We clamp a welding torch to a robot by its Ø32 plastic-laminate sleeve. One half of the clamp exists; please design the loose half that closes it.

The fixed half is 56 mm wide and 54 mm long along the torch. Its joint face lies 1 mm short of the torch's axis. It has four M5 threads, 22 mm either side of that axis and 10 mm from each end. A pin in the fixed half already sets the torch's turn and depth.

When the robot twists its wrist at full torque, the torch pushes sideways with about 100 N. The sleeve must be gripped evenly and not crushed at an edge. Spatter and radiant heat reach this spot, and welders take the torch out for repair with a single key. Quantity: 400 a year.

The grip has to come from the screws and not from the faces meeting. So I stop the joint face 1 mm short of the torch's axis too, which leaves a 2 mm gap between the halves.

The cap is milled from a block of 6061-T6, as wide and as long as its partner. A half-round of Ø32 lies along its full 54 mm, so the pressure spreads over the laminate. Behind it 7 mm of metal remain, and the whole cap is 22 mm deep.

Four 5.5 mm holes match the threads. They leave 3.25 mm of metal both toward the sleeve and toward the outside. The sideways 100 N is only 25 N a screw, so the size of the screws comes from the clamp's threads and not from the load. The tightening loads the cap far more. At the usual 6 N m for M5 the four screws pull with about 24 kN, and the 7 mm behind the half-round, taken as a plain beam, would see 380 MPa, where 6061-T6 yields at about 275 MPa. So the screws are tightened to 3 N m with a torque key: 12 kN in all, which makes 190 MPa in the cap and 7 MPa on the laminate. The outer corners have a 1.5 mm radius. The cap is tumbled and painted, with the half-round masked: even 0.06 mm of paint there would leave the sleeve hanging on the two long edges.

The part in CadQuery (millimetres):

```python
"""Clamp cap. The torch's axis runs along z at x = 145, y = 0; the cap reaches from z = 232 to 286, and its joint face looks toward -x."""

import cadquery as cq

CLEAR = {3: 3.4, 4: 4.5, 5: 5.5, 6: 6.6, 8: 9, 10: 11, 12: 13.5, 16: 18}
CLAMP_Z = 232
CLAMP_END = 286
SENSOR_D = 56
TORCH_X = 145
SLEEVE_D = 32
CLAMP_CAP = 23
CLAMP_SCREWS = [(y, z) for y in (-22, 22) for z in (CLAMP_Z + 10, CLAMP_END - 10)]

sleeve = (
    cq.Workplane("XY", origin=(TORCH_X, 0, CLAMP_Z))
    .circle(SLEEVE_D / 2)
    .extrude(CLAMP_END - CLAMP_Z)
)
screws = (
    cq.Workplane("YZ", origin=(TORCH_X, 0, 0))
    .pushPoints(CLAMP_SCREWS)
    .circle(CLEAR[5] / 2)
    .extrude(CLAMP_CAP)
)

cap = (
    cq.Workplane("XY", origin=(TORCH_X + 1, 0, CLAMP_Z))
    .box(CLAMP_CAP - 1, SENSOR_D, CLAMP_END - CLAMP_Z, centered=(False, True, False))
    .edges("|Z and >X")
    .fillet(1.5)
    .cut(sleeve)
    .cut(screws)
)

result = cap
```
